When a loaded medicine cabinet is pushed sideways on its casters, its legs try to fold where they meet the floor frame, and this part stiffens that corner. A vertical leg and a horizontal rail above the part, both 25 mm square mild-steel tubes, meet at a right angle; the part's centre line reaches each of them 54 mm from the corner, and another rail crosses 69 mm below the first. It carries up to 0.8 kN along its length, and 800 are needed a year.

Strength is not the issue: a 20 mm square tube with a 1.5 mm wall has 111 mm² of section, and 0.8 kN puts only 7 MPa on it. I want a stiff piece that welds well to thin tube, and S235 matches its neighbours.

The 20 mm size leaves 2.5 mm on each side of the 25 mm tubes for a fillet weld. Both ends are mitred at 45° to sit flat on leg and rail. The centre line is 76 mm long and the longer side 96 mm, which comes down 68 mm below the upper rail and so just clears the lower one.

Once welded, the tube is closed at both ends. A 3.4 mm hole in one side lets hot air out, so that it does not blow through the last of the weld.

Sawing to the two mitres and drilling one hole is all the work there is.

The part in build123d (millimetres):

```python
"""Brace. The origin is the middle of its centre line; z runs along it from the leg up to the rail, and +x points away from their corner."""

import math
from build123d import *

TUBE = 25
TUBE_WALL = 2
BRACE, BRACE_WALL, BRACE_RUN = 20, 1.5, 54
CLEAR = {3: 3.4, 4: 4.5, 5: 5.5, 6: 6.6, 8: 9}
UP = (0, 0, 1)
AFT = (0, 1, 0)
RIGHT = (1, 0, 0)
CUT, KEEP = Mode.SUBTRACT, Mode.INTERSECT


def at(x, y, z, way=UP):
    """A place whose z axis points along way."""
    return Location(Plane((x, y, z), x_dir=AFT if abs(way[0]) > 0.9 else RIGHT, z_dir=way))


def raised(places, z):
    return [place * Pos(0, 0, z) for place in places]


def sunk(places, depth):
    """The same places, moved back by depth along their z axes."""
    return raised(places, -depth)


def outline(*points):
    """A closed sketch through (u, v) or (u, v, corner radius)."""
    turns = []
    for k, point in enumerate(points):
        here, r = Vector(point[:2]), point[2] if len(point) > 2 else 0
        a, b = ((Vector(points[i % len(points)][:2]) - here).normalized() for i in (k - 1, k + 1))
        half = math.radians(a.get_angle(b)) / 2
        turns.append((here + a * (r / math.tan(half)), r and here + (a + b).normalized() * (r / math.sin(half) - r), here + b * (r / math.tan(half))))
    with BuildSketch() as sketch:
        with BuildLine():
            for (start, middle, end), following in zip(turns, turns[1:] + turns[:1]):
                if (end - start).length > 1e-6:
                    ThreePointArc(start, middle, end)
                if (following[0] - end).length > 1e-6:
                    Line(end, following[0])
        make_face()
    return sketch.sketch


def rect(u0, u1, v0, v1, r=0, far=None):
    """A rectangle with corner radius r, or with radius far at v1."""
    far = r if far is None else far
    return outline((u0, v0, r), (u1, v0, r), (u1, v1, far), (u0, v1, far))


def window(u, v, wide, high, r=0):
    return rect(u - wide / 2, u + wide / 2, v - high / 2, v + high / 2, r)


def prism(plane, sketches, start, end, mode):
    sketches = sketches if isinstance(sketches, list) else [sketches]
    extrude([plane.offset(start) * face for sketch in sketches for face in sketch.faces()], amount=end - start, dir=plane.z_dir, mode=mode)


def along_y(sketches, y0, y1, mode=Mode.ADD):
    """Extrudes sketches drawn in (x, z)."""
    prism(Plane.XZ, sketches, -y1, -y0, mode)


def along_z(sketches, z0, z1, mode=Mode.ADD):
    """Extrudes sketches drawn in (x, y)."""
    prism(Plane.XY, sketches, z0, z1, mode)


def pegs(places, d, z0, z1, mode=Mode.ADD):
    """A cylinder from z0 to z1 of each place."""
    with Locations(*sunk(places, -(z0 + z1) / 2)):
        Cylinder(d / 2, z1 - z0, mode=mode)


def holes(places, d, start, end):
    """A hole at each place, from start to end below it along its z axis."""
    pegs(places, d, -end, -start, CUT)


def tube(z0, z1, size=TUBE, wall=TUBE_WALL):
    """Square tube along z."""
    along_z(window(0, 0, size, size, wall + 1), z0, z1)
    along_z(window(0, 0, size - 2 * wall, size - 2 * wall, 1), z0, z1, CUT)


half = BRACE_RUN / 2 ** 0.5
with BuildPart() as part:
    tube(-half - BRACE, half + BRACE, BRACE, BRACE_WALL)
    along_y(outline((-BRACE, -half + BRACE), (BRACE, -half - BRACE), (BRACE, half + BRACE), (-BRACE, half - BRACE)), -BRACE, BRACE, KEEP)
    holes([at(0, BRACE / 2, 0, AFT)], CLEAR[3], 0, BRACE_WALL)

result = part.part
```
